At the end of each front arm of a drone, a radio antenna strip, 8 x 52 x 0.8 mm, stands upright and needs a weatherproof housing that lets its signal through. Taking distances outward from the motor's axis and heights from the flat motor mount on which the housing stands, the strip is at 30.4 and reaches from 1 to 53 high; a metal lug, 12 high and 20.6 mm wide at its foot but 20.1 mm at its top, fills 16 to 30.4 and has cross holes for M2.5 at 22.6 and 27.6, 6 high. The arm's snout comes in from the inboard side and ends at 21; its top is a 15 mm round centred 18 high, below which it widens to 15.9 mm at the mount. The mount ends at 34.2; from there to 42.5 a lamp cover, 24 mm wide, closed below and with its rim level with the mount, carries on under the housing. Yearly need: 40,000.

Metal would screen the antenna, so the housing is plastic. I mould a hollow polycarbonate post with 1.6 mm walls (1.2 mm at the roof's bevelled edge), cored from its open foot, and use three small slides for the side openings.

The foot is 31 x 24 mm. Its inside is 20.8 mm wide and tapers as the lug does, so it slips over the lug with 0.1 mm a side and the lug keeps it upright. Four 2.9 mm holes take the screws, two from each side.

A notch 16.2 mm wide, open at the foot and round at its top, lets the post be lowered over the snout, with 0.6 mm on each side at the round and 0.1 mm at the mount. Left open, this gap lets rain in, so I seal it and the foot with alkoxy-cure silicone, which does not attack polycarbonate. One bead goes round the snout before the post is lowered, as the arm leaves no room for a nozzle afterwards; another is run along the foot's seam once the post stands on the mount and the lamp cover is on. Above the notch the post narrows to 16 x 14 mm, which also frees it from the core. It ends 100 mm above the mount, under a 2 mm thick roof.

The part in build123d (millimetres):

```python
"""Antenna post. x runs outward from the motor's axis; z = 0 is the middle of the snout's round, 18 mm above the motor mount."""

from math import radians, tan
from build123d import *

Y = Vector(0, 1, 0)
CLEAR = {2.2: 2.7, 2.5: 2.9, 2.9: 3.4, 3: 3.4}
DISH_TOP = -18
CAP_TO = 11
SNOUT_D = 15
LUG_H = 12
POST_SCREW_X = (22.6, 27.6)
POST_X, POST_L, POST_W, POST_R, POST_TOP, POST_WALL = 27, 31, 24, 6, 82, 1.6


def oblong(w, h, r=0, *centres):
    with BuildSketch() as sketch:
        with Locations(*(centres or [(0, 0)])):
            RectangleRounded(w, h, r) if r else Rectangle(w, h)
    return sketch.sketch


def level(z):
    return Plane.XY.offset(z)


def pad(plane, sketch, height, draft=0, mode=Mode.ADD):
    """Extrudes a sketch from a plane; draft narrows it away from the plane."""
    with BuildPart() as prism:
        extrude(sketch, abs(height), taper=draft)
    add(plane.location * (prism.part if height > 0 else prism.part.mirror(Plane.XY)), mode=mode)


def pocket(plane, sketch, depth, draft=0):
    pad(plane, sketch, depth, draft, Mode.SUBTRACT)


def bosses(points, way, d, length, draft=0, mode=Mode.ADD):
    with Locations(*[Plane(p, z_dir=way) for p in points]):
        foot = (Align.CENTER, Align.CENTER, Align.MIN)
        if draft:
            Cone(d / 2, max(d / 2 - length * tan(radians(draft)), 0), length, align=foot, mode=mode)
        else:
            Cylinder(d / 2, length, align=foot, mode=mode)


def holes(points, way, d, depth, draft=0):
    bosses(points, way, d, depth, draft, Mode.SUBTRACT)


POST_SCREW_Z = DISH_TOP + LUG_H / 2


def post_form(inset):
    rows = [(DISH_TOP, POST_X, POST_L, POST_W, POST_R), (16, POST_X, POST_L - 1.2, POST_W - 1.2, POST_R), (24, POST_X + 1, 24, 20, 7), (POST_TOP - 2, POST_X + 3, 16, 14, 6), (POST_TOP, POST_X + 3, 12.5, 10.5, 4.5)]
    with BuildPart() as form:
        loft([level(z) * oblong(l - 2 * inset, w - 2 * inset, r - inset, (x, 0)) for z, x, l, w, r in rows[:4 if inset else 5]], ruled=True)
    return form.part


def post_openings():
    """The notch for the arm's snout, sealed with silicone on assembly, and the four screw holes."""
    pocket(Plane.YZ.offset(CAP_TO - 2), oblong(SNOUT_D + 1.2, SNOUT_D + 0.6 - 2 * DISH_TOP, SNOUT_D / 2 + 0.3, (0, DISH_TOP)), 7.5)
    holes([(x, -POST_W, POST_SCREW_Z) for x in POST_SCREW_X], Y, CLEAR[2.5], 2 * POST_W)


with BuildPart() as post:
    add(post_form(0))
    add(post_form(POST_WALL), mode=Mode.SUBTRACT)
    post_openings()

result = post.part
```
